This piece joins a track sprocket to its drive shaft. Take the shaft's shoulder as zero and measure outward.

- The shaft seat is 45 mm in diameter and 47 long. It has a 14 mm wide key, 40 long with round ends, which reaches 26 mm from the axis.
- A 64 mm end plate on an M16 screw in the shaft's end must clamp the piece against the shoulder.
- The sprocket is 15 mm thick with a 70 mm bore. Its inner face belongs at 15.5. Six M10 × 30 screws come through it on a 94 mm circle.
- A fixed bearing housing ends at -2. Track horns pass 92 mm from the axis; stay within 85.

Peak torque is 600 N m in both directions, with a track pull of 4.8 kN. It works in mud and water. 240 a year.

The key decides the material. At 600 N m it pushes with 26.7 kN on 26 mm of straight flank, 3.5 mm high: about 290 MPa. Mild steel would yield, so I take 42CrMo4, turned from bar, with the keyway broached and the whole zinc plated.

The hub is 48 mm long on a 47 mm seat. It stands 1 mm proud, so the end plate presses on the hub and not on the shaft's end.

A 116 mm flange, 15.5 thick, puts the sprocket's face where it belongs and gives the M10 screws 15 mm of thread. Its tapped holes go right through. The 69.9 mm boss centres the sprocket in its 70 mm bore, so the screws need not locate it. At the keyway's corners, 7.7 mm of wall remains. The keyway's floor lies 26.3 mm from the axis, 0.3 clear of the key, so the round seat does the centring.

The model, in build123d:

```python
"""Sprocket hub. z runs outward along the shaft's axis; the shaft's shoulder, zero in the brief, lies at z = 79."""

import math
from build123d import *

HULL_HALF = 408
TRACK_X = 510
SPROCKET_T = 15
TAPER_BEARING = (45, 85, 20.75)
SHAFT_COLLAR = 79
SHAFT_TIP = 126
HUB_KEY = (14, 9, 40, 5.5)
HUB_KEYWAY = TAPER_BEARING[0] / 2 + 3.8
SPROCKET_AT = TRACK_X - HULL_HALF - SPROCKET_T / 2
SPROCKET_PILOT = 70
SPROCKET_PCD = 94


def polar(radius, degrees):
    return radius * math.cos(math.radians(degrees)), radius * math.sin(math.radians(degrees))


def circle_of(diameter, count, start=0):
    return [polar(diameter / 2, start + 360 * k / count) for k in range(count)]


def outline(plane, points):
    """A sketch through corner points; a third value rounds that corner."""
    corners = [Vector(p[0], p[1]) for p in points]
    if sum(a.cross(b).Z for a, b in zip(corners, corners[1:] + corners[:1])) < 0:
        points, corners = points[::-1], corners[::-1]
    turns = []
    for k, (point, corner) in enumerate(zip(points, corners)):
        back, on = (corners[k - 1] - corner).normalized(), (corners[(k + 1) % len(corners)] - corner).normalized()
        radius, half = point[2] if len(point) > 2 else 0, math.radians(back.get_angle(on)) / 2
        leg = radius / math.tan(half)
        turns.append((corner + back * leg, radius and corner + (back + on).normalized() * (radius / math.sin(half) - radius), corner + on * leg))
    with BuildSketch(plane) as sketch:
        with BuildLine():
            for k, (start, middle, end) in enumerate(turns):
                if (start - turns[k - 1][2]).length > 1e-6:
                    Line(turns[k - 1][2], start)
                if isinstance(middle, Vector):
                    ThreePointArc(start, middle, end)
        make_face()
    return sketch.sketch


def half_section(points, plane=Plane.XZ):
    """The half section of a turned piece through (radius, z) points; a third value chamfers that corner."""
    corners, broken = [Vector(p[0], p[1]) for p in points], []
    for k, (point, corner) in enumerate(zip(points, corners)):
        neighbours = (corners[k - 1], corners[(k + 1) % len(corners)])
        broken += [corner + (n - corner).normalized() * point[2] for n in neighbours] if len(point) > 2 else [corner]
    return outline(plane, [(p.X, p.Y) for p in broken])


def drill(plane, points, diameter, depth):
    """Holes into the active part, from plane against its normal."""
    with Locations(*[plane.location * Pos(*p) for p in points]):
        Cylinder(diameter / 2, depth, align=(Align.CENTER, Align.CENTER, Align.MAX), mode=Mode.SUBTRACT)


def block(low, high, mode=Mode.ADD):
    """A box between two corners, in the active part."""
    with Locations(tuple((a + b) / 2 for a, b in zip(low, high))):
        Box(*(abs(b - a) for a, b in zip(low, high)), mode=mode)


def top(z):
    return Plane.XY.offset(z)


bore, pilot, end = TAPER_BEARING[0] / 2, (SPROCKET_PILOT - 0.1) / 2, SHAFT_TIP + 1
with BuildPart() as hub:
    revolve(half_section([(bore, SHAFT_COLLAR, 1), (58, SHAFT_COLLAR, 1), (58, SPROCKET_AT, 0.5), (pilot, SPROCKET_AT), (pilot, end, 1), (bore, end, 1)]), Axis.Z)
    block((0, -HUB_KEY[0] / 2, SHAFT_COLLAR), (HUB_KEYWAY, HUB_KEY[0] / 2, end), Mode.SUBTRACT)
    drill(top(SPROCKET_AT), circle_of(SPROCKET_PCD, 6), 10, SPROCKET_AT - SHAFT_COLLAR)

result = hub.part
```
